Turned by a fixed hand lever, this screw presses down a block that locks a rotary table. Heights are from the face of the boss it screws into.

- Boss: M8 thread, 14 mm deep.
- Block: 15 mm high with an 8.4 mm bore, the top 2 mm flared. Shims on it, 16 mm across and about 1.5 mm thick in all, set where the lever comes tight.
- Lever: 10 mm shank, reaching 4.5 mm past the screw's axis, held by an M5 set screw along that axis. The hand pushes with 150 N at 57 mm.
- Pull needed: 5.8 kN.
- An O-ring of 1.5 mm cord, 6 mm inside, rubs in the block's bore so that an eased lever stays put.
- Room: the table's rim is 10 mm from the screw's axis, and nothing may reach the work face at 38 mm.
- Coolant, chips, daily use.
- 800 a year.

The lever gives 150 N x 57 mm = 8.6 N m, which pulls about 5.8 kN at a friction of 0.12. The weakest section is the relief above the thread, 6.1 mm across: 5,800 N / 29.5 mm2 = 197 MPa, with twist on top. So the screw is turned from hardened and tempered 42CrMo4.

The thread runs out in that relief, which also seats the O-ring, 6.5 mm down inside the block and clear of the flared mouth.

The hub is 18 mm across, 1 mm clear of the table's rim. It is 20 mm high and ends 1.5 mm below the work face, enough for the screw to rise when eased. Above its cross hole for the lever, 5 mm of M5 thread holds the set screw.

Under the hub the screw is 28.5 mm long. Through block and shims, that puts 12 mm into the boss and leaves 2 mm before the thread ends.

CAD program (CadQuery, mm):

```python
"""Clamp screw. z = 0 is the underside of its hub, 16.5 mm above the face of the boss."""

import cadquery as cq

PITCH = {5: 0.8, 6: 1, 8: 1.25, 10: 1.5, 12: 1.75}
EDGE = 0.5
CLAMP_LEVER = dict(d=10, ball=17, reach=57)
CLAMP_SCREW = dict(d=8, length=28.5, plain=8, head_l=20, lever_z=8.5, lever_d=CLAMP_LEVER["d"])
HEAD_D, DIMPLE_D, DIMPLE_DEPTH = 18, 10, 1.5
LEVER_TAIL = 4.5


def relief(d, z):
    """The groove in which a thread ends at the shoulder z; the thread lies below it."""
    pitch = PITCH[d]
    width = max(2, 1.6 * pitch)
    root = d - 1.5 * pitch
    return cq.Workplane("XY", origin=(0, 0, z)).circle(d / 2 + 1).circle(root / 2).extrude(-width)


LEVER_HOLE_DEPTH = HEAD_D / 2 + LEVER_TAIL + 1


def hub_screw(d, length, plain, head_l, lever_z, lever_d):
    shaft = cq.Workplane("XY").circle(d / 2).extrude(-length).faces("<Z").edges().chamfer(EDGE)
    head = cq.Workplane("XY").circle(HEAD_D / 2).extrude(head_l).edges("%CIRCLE").chamfer(EDGE)
    lever_hole = (
        cq.Workplane("YZ", origin=(HEAD_D / 2, 0, lever_z))
        .circle(lever_d / 2)
        .extrude(-LEVER_HOLE_DEPTH)
    )
    return (
        head.union(shaft)
        .cut(relief(d, -plain))
        .faces(">Z")
        .workplane(origin=(0, 0, head_l))
        .cboreHole(5, DIMPLE_D, DIMPLE_DEPTH, head_l - lever_z)
        .cut(lever_hole)
    )


result = hub_screw(**CLAMP_SCREW)
```
